A conductivity probe on a moored buoy has to be lowered from the deck to its measuring depth and drawn up again afloat. Design the tube that guides and guards it.

Heights count from the float's underside. The tube is welded into 42.5 mm holes in the polyethylene float, whose deck is at 590 mm. Lower down, a steel plate between -660 and -666 mm steadies it in a 44.2 mm hole. The probe is 27 mm across and 177 mm long, with centring rings of 30.4 mm. Its tip rests on an M6 cross bolt at -467 mm, and its measuring slot reaches from 8 to 42 mm above the tip. A 26.7 mm keeper pipe stands on the probe and reaches up to the deck; a second M6 bolt, just above deck, passes through it and so holds the probe down. Sea water must flow freely past the slot. Twenty a year.

Polyethylene pipe welds to the float, doesn't corrode and only needs sawing and drilling. The 1¼ inch size, 42.2 × 4.1 mm, fits the holes. Its 34 mm bore passes the 30.4 mm rings, and the least bore within the pipe's tolerance, 33.4 mm, still leaves 3 mm of play.

The tube runs from -690 to 608 mm, so it reaches 24 mm through the lower plate and stands 18 mm above the deck. Two 6.6 mm cross holes take the bolts. The lower one, at -470 mm, puts the top of its bolt at the probe's tip. The upper one is 9 mm above the deck, which leaves room for the bolt's head.

Four rows of 12 mm holes, 30 mm apart, let the sea through. The lowest row lies level with the measuring slot. The rows alternate between two directions at right angles, so that water passes whichever way the current runs.

CAD program (CadQuery, mm):

```python
"""Guard tube. Its lower end stands on z = 0, which is -690 mm from the float's underside."""

import cadquery as cq

CLEAR = {3: 3.4, 4: 4.5, 5: 5.5, 6: 6.6, 8: 9, 10: 11, 16: 17.5}
TUBE_END = -690
TUBE_TOP = 608
LOCK_Z = 599
GUARD_D = 42.2
GUARD_WALL = 4.1
STOP_Z = -470
GUARD_HOLE = 12
FLOW_Z = -445
FLOW_PITCH = 30
FLOW_ROWS = 4

d = GUARD_D
wall = GUARD_WALL
flow_hole = GUARD_HOLE

pipe = (
    cq.Workplane("XY")
    .circle(d / 2)
    .circle(d / 2 - wall)
    .extrude(TUBE_TOP - TUBE_END)
)
pipe = pipe.cut(
    cq.Workplane("YZ")
    .pushPoints([(0, z - TUBE_END) for z in (STOP_Z, LOCK_Z)])
    .circle(CLEAR[6] / 2)
    .extrude(d, both=True)
)
for row in range(FLOW_ROWS):
    pipe = pipe.cut(
        cq.Workplane("YZ" if row % 2 else "XZ")
        .center(0, FLOW_Z + row * FLOW_PITCH - TUBE_END)
        .circle(flow_hole / 2)
        .extrude(d, both=True)
    )

result = pipe
```
